Under a truck's plastic hood lies a carrier for hood, light strips and floor lamp, about 5 kg in all. People also press a stop button on the hood. 300 a year, dry halls.

The carrier's top face rises rearward at 19°. Positions (x, y) lie in that face, with x from the centre line.
- The light strips stand on its rim, along (0, −18), (±203, −2), (±360, 102) and (±381, 335), rounded.
- Hood: M6 screws from below at (±182, 135) and (±182, 245).
- Lamp: M4 screws from above at (±45, 58). Its body, 138 mm wide, hangs down ahead of y = 44.
- Cables rise to the hood in the middle.
- Two upright 3 mm frame sheets at x = ±328.5 bear the carrier on their sloping top edges, and have tabs that pass through from y = 246 to 273.
- A vertical wall meets the face at y = 337. M6 screws come through it from behind at x = ±62 and ±250, 30 mm below that line.

One laser-cut sheet can hold all of this, with a single bend to reach the wall. I take 3 mm S235, zinc plated, since it bends easily and accepts pressed-in nuts.

The rim follows the light strips. At the back a 560 mm wide flange turns down against the wall. As the face slopes by 19°, flange and plate enclose 71°. Gaps of 6 mm at the ends of the flange keep the bend from tearing the plate.

The wall's screws come from behind, and nobody can hold a nut under the closed hood, so the flange carries four pressed-in M6 nuts. Two M4 nuts under the plate do the same for the lamp.

Near the back, two slots 8 mm wide drop over the frame's tabs. The sheets' top edges carry the plate, and the tabs keep it from sliding down the slope while its screws go in. The slots' width forgives welding errors of the 3 mm sheets.

A 140 mm notch in front lets the lamp hang down. A 300 × 190 mm window with 30 mm corners takes the cables.

The model, in build123d:

```python
"""Crown plate. Carries hood, light band and lamp; it lies on the two frame sheets (cheeks), whose tabs pass through it, and its flange is screwed to the wall (bulkhead).

Drawn level, with its top face at z = -34: z = 0 is the hood's rim. x and y are those of the brief.
"""

import math
from build123d import *

WIDTH = 790
CLEAR = {3: 3.4, 4: 4.5, 5: 5.5, 6: 6.6, 8: 9, 10: 11, 12: 13.5}  # ISO 273 medium
CLINCH_HOLE = {4: 5.4, 6: 8.7}  # for self-clinching nuts
HOOD_TILT = 19
BAND_HEIGHT = 34
BAND_END = 338
LAMP_HALF = 70
HOOD = Plane(Pos(0, 55, 1139) * Rot(HOOD_TILT, 0, 0))  # the hood's rim lies on this plane
HOOD_PLAN = [(0, -3, 1600), (205, 13, 120), (360, 116, 100), (381, 352, 22)]
BAND_LEANS = [0.45, 0.35, 0.06, 0.08]
CROWN_T = 3
CROWN_Z = -BAND_HEIGHT - CROWN_T
RIB_X = 182
RIB_Y = (135, 245)
HOOK_Y = (300, 324)
BULKHEAD_Y = 385
DECK_HALF = 327
CHEEK_T = 3
CROWN_SCREWS = [(x, 1187) for x in (-250, -62, 62, 250)]


def shifted(corners, inset, closed=True):
    """Corners (x, y, radius) with each edge moved to its left by inset: one number, or one for each edge."""
    points = [Vector(c[0], c[1]) for c in corners]
    count = len(points)
    insets = inset if isinstance(inset, list) else [inset] * count
    moved = []
    for i, (p, corner) in enumerate(zip(points, corners)):
        before, after = (p - points[i - 1]).normalized(), (points[(i + 1) % count] - p).normalized()
        if not closed and i in (0, count - 1):
            way = before if i else after
            moved.append((p.X - way.Y * insets[i], p.Y + way.X * insets[i], 0))
            continue
        turn = before.cross(after).Z
        q = p + (after * insets[i - 1] - before * insets[i]) / turn
        radius = corner[2] if len(corner) > 2 else 0
        moved.append((q.X, q.Y, radius and radius - math.copysign(1, turn) * min(insets[i - 1], insets[i], key=abs)))
    return moved


def edges_through(corners, closed=True):
    """Lines and tangent arcs through corners (x, y) or (x, y, radius)."""
    points, turns = [Vector(c[0], c[1]) for c in corners], []
    for i, (p, corner) in enumerate(zip(points, corners)):
        if len(corner) > 2 and corner[2]:
            before, after = (p - points[i - 1]).normalized(), (points[(i + 1) % len(points)] - p).normalized()
            half = math.radians(before.get_angle(after)) / 2
            reach, crest = corner[2] * math.tan(half), corner[2] * (1 / math.cos(half) - 1)
            turns.append([p - before * reach, p + (after - before).normalized() * crest, p + after * reach])
        else:
            turns.append([p])
    edges = []
    for this, following in zip(turns, turns[1:] + (turns[:1] if closed else [])):
        edges += [Edge.make_three_point_arc(*this)] if len(this) == 3 else []
        edges += [Edge.make_line(this[-1], following[0])] if (this[-1] - following[0]).length > 1e-6 else []
    return edges


def outline(corners, inset=0):
    """A sketch face through corners that run anticlockwise."""
    return Face(Wire(edges_through(shifted(corners, inset) if inset else corners)))


def both_sides(half):
    """Corners of the right half, from the front to the back, and their mirror images."""
    return [*half, *((-c[0], *c[1:]) for c in reversed(half) if c[0])]


def oblong(x0, x1, y0, y1, radius=0):
    return [(x0, y0, radius), (x1, y0, radius), (x1, y1, radius), (x0, y1, radius)]


def strip(points, thickness, radius):
    """The section of a bent sheet: the metal lies left of the points, and the bends have this inside radius."""
    ways = [Vector(*b) - Vector(*a) for a, b in zip(points, points[1:])]
    radii = [0, *(radius + thickness * (a.cross(b).Z > 0) for a, b in zip(ways, ways[1:])), 0]
    near = [(*p, r) for p, r in zip(points, radii)]
    far = shifted(near, thickness, closed=False)
    ends = [Edge.make_line(near[k][:2], far[k][:2]) for k in (0, -1)]
    return Face(Wire(edges_through(near, False) + edges_through(far, False) + ends))


def plan(z=0):
    return Plane.XY.offset(z)


def side(x=0):
    """Sketch plane of y and z at x; it faces +x."""
    return Plane.YZ.offset(x)


def front(y=0):
    """Sketch plane of x and z at y; it faces -y."""
    return Plane.XZ.offset(-y)


def pad(plane, corners, amount, mode=Mode.ADD):
    """Extrudes a sketch, or the outline through corners, from the plane."""
    return extrude(plane * (outline(corners) if isinstance(corners, list) else corners), amount, dir=plane.z_dir, mode=mode)


def pocket(plane, corners, amount):
    return pad(plane, corners, amount, Mode.SUBTRACT)


def block(x0, x1, y0, y1, z0, z1, radius=0, mode=Mode.ADD):
    return pad(plan(z0), oblong(x0, x1, y0, y1, radius), z1 - z0, mode)


def pins(plane, points, diameter, length, mode=Mode.ADD):
    """Round bosses that stand on the plane; a negative length runs behind it."""
    add([Solid.make_cylinder(diameter / 2, abs(length), Plane(plane.from_local_coords((*p, min(length, 0))), plane.x_dir, plane.z_dir)) for p in points], mode=mode)


def holes(plane, points, diameter, depth):
    pins(plane, points, diameter, depth, Mode.SUBTRACT)


def grid(xs, ys):
    return [(x, y) for x in xs for y in ys]


def pair(x):
    return -x, x


def all_round(leans):
    """Leans of the right half's edges, from the front to the back edge, and of the left half's."""
    return [*leans, *leans[-2::-1]]


def hood_height(y, level):
    """Height at y of a plane that lies level above the hood's rim."""
    return HOOD.origin.Z + (y - HOOD.origin.Y) * math.tan(math.radians(HOOD_TILT)) + level / math.cos(math.radians(HOOD_TILT))


CROWN_PLAN = [(*q[:2], c[2]) for q, c in zip(shifted(both_sides(HOOD_PLAN), [-BAND_HEIGHT * k + 0.5 for k in all_round(BAND_LEANS)]), both_sides(HOOD_PLAN))]
LAMP_SCREWS = [(-45, 58), (45, 58)]

local = lambda y, z: tuple(HOOD.to_local_coords(Vector(0, y, z)))[1:]
corner = local(BULKHEAD_Y, hood_height(BULKHEAD_Y, -BAND_HEIGHT))
with BuildPart() as plate:
    pad(plan(CROWN_Z), CROWN_PLAN, CROWN_T)
    block(-WIDTH, WIDTH, BAND_END - 3, 400, -60, 0, mode=Mode.SUBTRACT)
    block(-286, 286, 320, 400, -60, 0, mode=Mode.SUBTRACT)
    pad(side(-280), strip([local(BULKHEAD_Y, CROWN_SCREWS[0][1] - 14), corner, (300, -BAND_HEIGHT)], CROWN_T, 4), 560)
    pocket(plan(CROWN_Z), oblong(-LAMP_HALF, LAMP_HALF, -30, 44, 3), CROWN_T)
    pocket(plan(CROWN_Z), oblong(-150, 150, 90, 280, 30), CROWN_T)
    slot = [local(y, hood_height(y, level))[0] for y, level in zip(HOOK_Y, (CROWN_Z, -BAND_HEIGHT))]
    for x in pair(DECK_HALF + CHEEK_T / 2):
        pocket(plan(CROWN_Z), oblong(x - 4, x + 4, slot[0] - 1, slot[1] + 0.5), CROWN_T)
    holes(plan(CROWN_Z), grid(pair(RIB_X), RIB_Y), CLEAR[6], CROWN_T)
    holes(plan(CROWN_Z), LAMP_SCREWS, CLINCH_HOLE[4], CROWN_T)
    holes(Plane(HOOD.location.inverse() * front(BULKHEAD_Y).location), CROWN_SCREWS, CLINCH_HOLE[6], CROWN_T)

result = plate.part
```
